Turning this axle must move a track roller at least 0.4 mm in total across a rail, to take up play on a working machine. Heights are from the lower face of the roller's inner ring, which has a 5 mm bore and is 8 mm high. A ledge from -0.2 to -2.7 mm has a 7.5 mm H7 hole; a roof at +8 mm has a 4.5 mm H7 hole in line with it, reamed 9.7 mm deep. A thin spanner reaches in from the side between -2.7 and -6 mm, where the rail's web is 9 mm from the axis. An M4 set screw with a 90° cone and a 1 mm tip comes in from the side at +13.5 mm; it must lock the axle and also pull it up, so that the ring is clamped to the roof. The roller brings 670 N sideways and 330 N axially. Four go in each carriage, 40,000 a year.

The spanner needs flats, so I turn the axle from 8 mm hexagon bar in 42CrMo4 and leave the lowest 3 mm as drawn. Its corners swing at 4.6 mm radius and clear the rail's web.

The 7.48 mm journal and 4.48 mm stem share one axis and are ground in line. Between them, the 4.99 mm roller seat is 0.25 mm off centre, so half a turn moves the roller 0.5 mm. With more throw the stem would stand out past the side of the seat, and the ring could not slide on.

The stem has a 90° groove with a 2.7 mm root, set slightly low relative to the screw. The cone then meets only the upper flank and pushes the axle up as it locks. The groove is induction hardened so that the cone leaves no dent to spoil the next setting.

The journal is 3 mm long, which keeps the hexagon 0.3 mm below the ledge. The shoulder therefore reaches the ring first.

The part in CadQuery (millimetres):

```python
"""Eccentric axle."""

from math import cos, radians, tan
import cadquery as cq

SHAFT_Z = 13
ROLLER_BORE = 5
RING_W = 8
JOURNAL_D, JOURNAL_PLAY, STEM_D, AXLE_CHAMFER = 7.5, 0.02, 4.5, 0.2
SEAT_L, SEAT_PLAY, SEAT_LEAD_ANGLE = 7.5, 0.01, 30
THROW = 0.25  # half a turn moves the roller 0.5
HEX_AF, HEX_H, JOURNAL_L, STEM_L = 8, 3, 3, 17.4  # for a thin spanner, ISO 272 size 8
NECK_D, NECK_W = 2.7, 0.8  # root of the stem's 90 degree groove
LOCK_TIP_D = 1
LOCK_TIP_GAP = 0.3
LOCK_Z = 22.5
SHOULDER_Z = SHAFT_Z - RING_W / 2
NECK_TOP = LOCK_Z + LOCK_TIP_D / 2 - LOCK_TIP_GAP - SHOULDER_Z


def axle_stem(throw, journal_l, stem_l):
    """Journal and stem on the z axis; between them the roller's seat, with a cone that picks up the inner ring. z = 0 is the shoulder."""
    r = (STEM_D - JOURNAL_PLAY) / 2
    cone = (
        cq.Workplane("XZ")
        .polyline([(0, 0), (r + SEAT_L * tan(radians(SEAT_LEAD_ANGLE)), 0), (r, SEAT_L), (0, SEAT_L)])
        .close()
        .revolve(360, (0, 0, 0), (0, 1, 0))
    )
    seat = (
        cq.Workplane("XY")
        .center(0, throw)
        .circle((ROLLER_BORE - SEAT_PLAY) / 2)
        .extrude(SEAT_L)
        .intersect(cone)
    )
    journal = cq.Workplane("XY").circle((JOURNAL_D - JOURNAL_PLAY) / 2).extrude(-journal_l)
    stem = cq.Workplane("XY").circle(r).extrude(stem_l)
    return seat.union(journal).union(stem).faces(">Z").edges().chamfer(AXLE_CHAMFER)


root, flank = NECK_D / 2, (STEM_D - NECK_D) / 2
hexagon = (
    cq.Workplane("XY", origin=(0, 0, -JOURNAL_L))
    .polygon(6, HEX_AF / cos(radians(30)))
    .extrude(-HEX_H)
)
neck = (
    cq.Workplane("XZ")
    .polyline([
        (root, NECK_TOP),
        (root, NECK_TOP - NECK_W),
        (root + flank, NECK_TOP - NECK_W - flank),
        (root + flank, NECK_TOP + flank),
    ])
    .close()
    .revolve(360, (0, 0, 0), (0, 1, 0))
)

result = axle_stem(THROW, JOURNAL_L, STEM_L).union(hexagon).cut(neck)
```
